An air cylinder closes a panel gripper through this lever. Take the pivot as datum, with the jaw shut. The pivot bush is 10 mm in diameter and 10 mm long, between cheeks 10.3 mm apart. The drive bush, 7 mm in diameter and 5 mm long, lies 8.4 mm back and 21.4 mm up, between cheeks 6.5 mm apart. A gripping pad 12.5 mm long, 10 mm wide and 3 mm thick must sit from 23 to 35.5 mm ahead, its underside 0.8 mm below the pivot's level, on one M3 screw. The lever swings 25.5 degrees: 24 from open to shut on the 0.8 mm panel, and 1.5 more with no panel. It passes a slot 9 mm wide, a fixed seat 12.5 mm ahead at heights 6 to 9 mm, the fixed upper pad from 13 mm ahead at heights 3 to 6 mm, and a web 13 mm behind, from 7.5 mm below to 8.5 mm above. At a fault pressure of 10 bar the cylinder pulls 150 N. We build 24 a year.

All forces lie in one plane, so a flat plate does the work. At 6 mm it fits between the drive cheeks with 0.25 mm on each side and leaves 1.5 mm beside the M3 thread. S235 is ample: 150 N on a 20 mm arm gives 3 N m, and even if all of it reached the throat behind the pad, 10 mm deep, the stress there would be about 3000 / 100 = 30 MPa.

The laser cuts the outline. Its front edge leans back to pass the fixed seat, and the heel is rounded by 9 mm to help it clear the web. Apart from the chamfered edge, at least 2 mm of steel surrounds the drive bush.

Both bush seats are reamed to H7. The pivot bush stands out 2 mm on each side, so its ends, not the plate, rub on the cheeks.

The pad's seat is milled, which leaves a shoulder 1.5 mm high behind it. With 0.1 mm of play, this keeps the pad from turning on its one screw.

The part in CadQuery (millimetres):

```python
"""Jaw lever, drawn as it stands when shut on the panel: the pivot's axis is x = y = 0, ahead is -x, up is +y, and the plate lies from z = 0 to 6."""

import math
import cadquery as cq

SHEET = 3
TUBE = 25
SOLE = 2
ARM_Z = SOLE + 3 * TUBE  # underside
PIVOT_X, PIVOT_Z = -18.5, ARM_Z - 6
DRIVE_X, DRIVE_Z = -19.5, ARM_Z + 17  # drive pin, jaw open; high enough for the cylinder to swivel clear of the arm's floor
PANEL = 0.8  # the sheet that this finger is built for
SWING = 24  # from open until both pads lie flat on the panel
LEAD_IN = 0.3  # at the mouths of reamed holes
JAW_T, JAW_EDGE = 6, 0.7
JAW_TIP, JAW_STEP, JAW_THROAT = 35.5, 23, 12.5  # ahead of the pivot
JAW_TOP, JAW_UNDER = 27, 12.5
JAW_BROW, JAW_BACK, JAW_HEEL = 4, 15.5, 7.5  # behind the pivot
JAW_CHIN = 21  # where the underside starts to rise to the tip
THROAT_DROP, TIP_H = 2.5, 2
GRIP_Z = ARM_Z - SHEET  # face of the upper pad, which lies under the seat's top leg
GRIP_RISE = GRIP_Z - PANEL - PIVOT_Z  # the lower pad's face above the pivot
TONGUE_TOP = GRIP_RISE - SHEET
HEEL_H, HEEL_LEN, HEEL_PLAY = 1.5, 2, 0.1  # a shoulder behind the lower pad keeps it from turning
JAW_PAD_AT = (JAW_TIP + JAW_STEP) / 2
PIVOT_BUSH_D = 10
DRIVE_BUSH_D = 7
PAD_SCREW_D = 3


def turned(point, degrees):
    """A point of the side view, turned nose up about the origin."""
    c, s = math.cos(math.radians(degrees)), math.sin(math.radians(degrees))
    return point[0] * c + point[1] * s, point[1] * c - point[0] * s


CRANK = (DRIVE_X - PIVOT_X, DRIVE_Z - PIVOT_Z)
DRIVE_HOLE = turned(CRANK, SWING)
JAW_OUTLINE = [  # as cut, before the lower pad's seat is milled
    (-JAW_TIP, TONGUE_TOP + HEEL_H, 0),
    (-JAW_TIP, TONGUE_TOP - TIP_H, 0),
    (-JAW_CHIN, -JAW_UNDER, 20),
    (JAW_HEEL, -JAW_UNDER, 9),
    (JAW_BACK, JAW_TOP, 5),
    (JAW_BROW, JAW_TOP, 1.5),
    (-JAW_THROAT, -THROAT_DROP, 3),
    (HEEL_LEN - JAW_STEP + TONGUE_TOP + HEEL_H + THROAT_DROP, -THROAT_DROP, 3),
    (HEEL_LEN - JAW_STEP, TONGUE_TOP + HEEL_H, 0),
]


def outline(corners):
    """A flat face through corners, each rounded by its radius."""
    points = [c[:2] for c in corners]
    sketch = cq.Sketch().polygon(points + points[:1])
    for x, y, r in corners:
        if r:
            sketch.reset().vertices(cq.selectors.NearestToPointSelector((x, y, 0))).fillet(r)
    return sketch.reset()


side = outline(JAW_OUTLINE)
jaw = cq.Workplane("XY").placeSketch(side).extrude(JAW_T)
jaw = jaw.faces(">Z").edges().chamfer(JAW_EDGE)  # the far side's edges are only deburred
for (x, y), d in (((0, 0), PIVOT_BUSH_D), (DRIVE_HOLE, DRIVE_BUSH_D)):
    jaw = (
        jaw.faces(">Z")
        .workplane(origin=(0, 0, JAW_T))
        .pushPoints([(x, y)])
        .cskHole(d, d + 2 * LEAD_IN, 90)
    )

seat = (  # the lower pad's seat
    cq.Workplane("XY")
    .box(JAW_TIP, HEEL_H, JAW_T, centered=False)
    .translate((HEEL_PLAY - JAW_STEP - JAW_TIP, TONGUE_TOP, 0))
)
pad_screw = (  # M3
    cq.Workplane("XZ", origin=(-JAW_PAD_AT, TONGUE_TOP, JAW_T / 2))
    .circle(PAD_SCREW_D / 2)
    .extrude(JAW_UNDER)
)

result = jaw.cut(seat).cut(pad_screw)
```
